A robot finger's middle segment has a core plate 6.35 mm thick, and a plate on each of its faces widens it at the joints. Two 4 mm pins, 35.3 mm apart, pass through and load the segment with up to 120 N. On the line between them, 12.4 and 23.0 mm from the first pin, the core has M2.5 threads right through. The neighbouring links run outside the segment with 13.0 mm between them, and extend 4.5 mm round each pin. On one side, a flat pad backing, 12 mm wide, lies 4.5 mm from the pin line and needs support across its width. Thirty are needed a year, for dry indoor work.

The gap leaves (13.0 − 6.35) / 2 = 3.3 mm a side. Plate of 3.04 mm fills most of it and leaves just under 0.3 mm of play. The three plates together then guide each pin over 12.4 mm, which keeps the finger from twisting.

If one side plate took half the load, the pin would press with 60 / (4 × 3.04) = 5 MPa. 6061 is ample, and a laser cuts the small link without tooling. The pin holes are drilled and reamed afterwards, because a cut edge is too rough for a joint.

The link is 9 mm wide with round ends, so its straight edge lies exactly 4.5 mm from the pin line and carries the pad backing. Two 2.9 mm holes take M2.5 screws. Their heads stand proud, but between the pins they are clear of the outer links.

The part in FreeCAD (millimetres):

```python
"""Phalanx side."""

import FreeCAD as App
import Part
from FreeCAD import Vector

T3 = 3.04
CLEAR = {2.5: 2.9, 3: 3.4, 4: 4.5, 5: 5.5, 6: 6.6}
MIDDLE = (39, 300)
DISTAL = (24, 332)
LINK_W = 9
PIN_D = 4


def less(point, origin):
    return Vector(point[0] - origin[0], point[1] - origin[1], 0)


SIDE_HOLES = [tuple(a + (b - a) * share for a, b in zip(MIDDLE, DISTAL)) for share in (0.35, 0.65)]


def link(origin, start, end, radius):
    """An outline along finger points, about the link's own origin."""
    a, b = less(start, origin), less(end, origin)
    along = (b - a).normalize() * radius
    side = Vector(along.y, -along.x, 0)
    edges = [
        Part.LineSegment(a + side, b + side).toShape(),
        Part.Arc(b + side, b + along, b - side).toShape(),
        Part.LineSegment(b - side, a - side).toShape(),
        Part.Arc(a - side, a - along, a + side).toShape(),
    ]
    return Part.Face(Part.Wire(edges))


def pin_holes(origin, points, d, thickness):
    return [Part.makeCylinder(d / 2, thickness + 2, less(point, origin) + Vector(0, 0, -1)) for point in points]


piece = link(MIDDLE, MIDDLE, DISTAL, LINK_W / 2).extrude(Vector(0, 0, T3))
for hole in pin_holes(MIDDLE, [MIDDLE, DISTAL], PIN_D, T3):
    piece = piece.cut(hole)
for hole in pin_holes(MIDDLE, SIDE_HOLES, CLEAR[2.5], T3):
    piece = piece.cut(hole)

result = piece
Part.show(result)
```
